In a firefighting nozzle, water meets a fixed body at the mouth and spreads into a cone. Design that body. Sizes are forward from the shoulder of the stem that holds it.

- Stem: 16 mm across, ending in an M10 thread that reaches 18 forward.
- Mouth: a 58 mm bore opens at 16.8 into a cone, 60 degrees to the axis, which ends 76 across at 22.
- A sleeve with an 80 mm bore can slide forward round it to turn the cone into a jet; it ends at 61.
- Flow: 2,000 L/min with 8 bar at the mouth.
- Thrust of the water: about 1.9 kN forward.
- River water with sand, and foam.
- 25 a year.

The gap between body and mouth meters the water. At 8 bar it leaves at 40 m/s, so 33.3 L/s needs at least 833 mm2. The bore's sharp edge narrows the stream, and such openings usually pass 70 to 80% of the ideal flow. I give the body a cone parallel to the mouth's, 7 mm away. The narrowest ring, where the bore opens, has a mean radius of 27.25 mm: 2 pi x 27.25 x 7 = 1,199 mm2, which passes 2,010 L/min at 70% and 2,300 at 80%. A gap of 5 mm has only 872 mm2 and passes 1,470 to 1,670 L/min, some 16 to 27% short. The flow must still be measured; if it is too high, facing the baffle's rear end closes the gap.

The cone grows from 20 to 66 mm across. Round its rim 7 mm remains to the sleeve, a ring of 1,600 mm2, so the sleeve does not choke the jet.

A blind M10 thread, 21 deep, takes the stem with 3 mm to spare, and the shoulder sets the gap. The thrust puts about 33 MPa on the thread's 58 mm2. I turn the part from 304, which withstands foam and wears slowly in sand. The rim is 7 mm thick and a short 20 mm boss stands in front. By a round boss no spanner can tighten the baffle on the shoulder, and if it works loose the water shoots it out. So the boss has two flats, 17 mm across and 8 mm long, for a spanner before the sleeve goes on; the thread goes in with thread locker.

The model, in build123d:

```python
"""Baffle. z runs forward with the jet; the stem's shoulder lies at z = 250."""

import math
from build123d import *

PITCH = {3: 0.5, 4: 0.7, 5: 0.8, 6: 1, 8: 1.25, 10: 1.5, 12: 1.75, 16: 2, 20: 2.5}
BAFFLE_THREAD = (10, 21)


def outline(corners, plane=Plane.XY):
    """A face through corners (u, v), or (u, v, radius); a negative radius is a chamfer."""
    points, turns = [Vector(*corner[:2]) for corner in corners], []
    for k, (point, corner) in enumerate(zip(points, corners)):
        size = corner[2] if len(corner) > 2 else 0
        back, ahead = ((points[n % len(points)] - point).normalized() for n in (k - 1, k + 1))
        half = math.acos(max(-1, back.dot(ahead))) / 2
        leg = size / math.tan(half) if size > 0 else -size
        crown = [point + (back + ahead).normalized() * (size / math.sin(half) - size)] if size > 0 else []
        turns.append([point + back * leg, *crown, point + ahead * leg] if size else [point])
    edges = []
    for turn, following in zip(turns, turns[1:] + turns[:1]):
        if len(turn) > 1:
            edges.append(Edge.make_three_point_arc(*turn) if len(turn) == 3 else Edge.make_line(*turn))
        if (following[0] - turn[-1]).length > 1e-6:
            edges.append(Edge.make_line(turn[-1], following[0]))
    face = Face(Wire(edges))
    return plane * (face if face.normal_at().Z > 0 else -face)


def half_section(corners):
    """Corners (radius, z) of a turned piece."""
    return outline(corners, Plane.XZ)


def facing(point, way, x_dir=None):
    """The place at a point whose z axis points along way."""
    return Location(Plane(origin=point, z_dir=way, x_dir=x_dir))


DOWN = (0, 0, -1)


def blind(d, depth):
    """Half section of a drilled hole that goes down from z = 0 and ends in the drill's point."""
    return [(0, 0), (d / 2, 0), (d / 2, -depth), (0, -depth - 0.3 * d)]


def tapped_hole(d, depth):
    """A blind thread with three pitches of core hole under it."""
    core = d - PITCH[d]
    with BuildPart() as hole:
        revolve(half_section([(0, 0), (d / 2, 0), (d / 2, -depth), (core / 2, -depth), *blind(core, depth + 3 * PITCH[d])[2:]]), Axis.Z)
    return hole.part


NOZZLE_END = 272
BAFFLE_Z = 250
MOUTH_R, BAFFLE_R, SHEET_ANGLE, SHEET_GAP = 38, 33, 60, 7  # the water leaves as a cone; at 70 % of the ideal flow the gap passes 2010 l/min at 8 bar
BOSS_FLATS = 17


def on_cone(r, gap=0):
    """A corner (r, z) of the mouth's cone, or of a cone so far in front of it."""
    return r, NOZZLE_END - (MOUTH_R - r) / math.tan(math.radians(SHEET_ANGLE)) + gap / math.sin(math.radians(SHEET_ANGLE))


face, tip = BAFFLE_Z + 34, BAFFLE_Z + 42
with BuildPart() as baffle:
    revolve(half_section([(0, BAFFLE_Z), (10, BAFFLE_Z), on_cone(10, SHEET_GAP), on_cone(BAFFLE_R, SHEET_GAP), (BAFFLE_R, face, -3), (10, face), (10, tip, -2), (0, tip)]), Axis.Z)
    add(facing((0, 0, BAFFLE_Z), DOWN) * tapped_hole(*BAFFLE_THREAD), mode=Mode.SUBTRACT)
    for s in (-1, 1):  # spanner flats
        extrude(outline([(-10, s * BOSS_FLATS / 2), (10, s * BOSS_FLATS / 2), (10, s * 12), (-10, s * 12)], Plane.XY.offset(face)), tip - face, mode=Mode.SUBTRACT)

result = baffle.part
```
